- Four of these hold an electrical shelf above a robot's mounting plate; 600 are needed a year.
- Plate: aluminium, with M4 threads 9.5 mm deep. Shelf: 2 mm sheet with Ø4.5 holes above them.
- Between the two turn a belt pulley and its sleeve, which reach 26.5 mm above the plate. A rubber grommet hangs 2 mm below the shelf. At least 1 mm must stay free between them.
- Space round each thread: Ø12.
- Load: the shelf's few hundred grams, and the 3.9 kN with which a tight M4 screw clamps the stack.
- Dry, inside a closed hood.

Height comes first: 26.5 mm of turning parts, 2 mm of grommet and 1 mm of air make 29.5 mm. I take 30 mm, which leaves 1.5 mm free.

A plain sleeve on a through screw is enough. The Ø4.5 bore passes the M4 screw, which clamps shelf, spacer and plate in one go, so the spacer needs no thread of its own. With Ø10 outside and 0.3 mm chamfers, its end face is 53 mm². The screw's 3.9 kN then presses with 73 MPa, which steel and an aluminium plate both bear. Ø10 also stays inside the Ø12 allowed.

It is turned from free-cutting steel bar, drilled, parted off and faced to length, so that all four stand equally high. Zinc plating keeps it from rusting.

The model, in CadQuery:

```python
"""Spacer."""

import cadquery as cq

CLEAR = {3: 3.4, 4: 4.5, 5: 5.5}
SPACER_D, SPACER_L = 10, 30                 # under the shelf


def make_spacer():
    return (
        cq.Workplane("XY")
        .circle(SPACER_D / 2)
        .extrude(SPACER_L)
        .edges("%CIRCLE")
        .chamfer(0.3)
        .faces(">Z")
        .workplane()
        .hole(CLEAR[4])
    )


result = make_spacer()
```
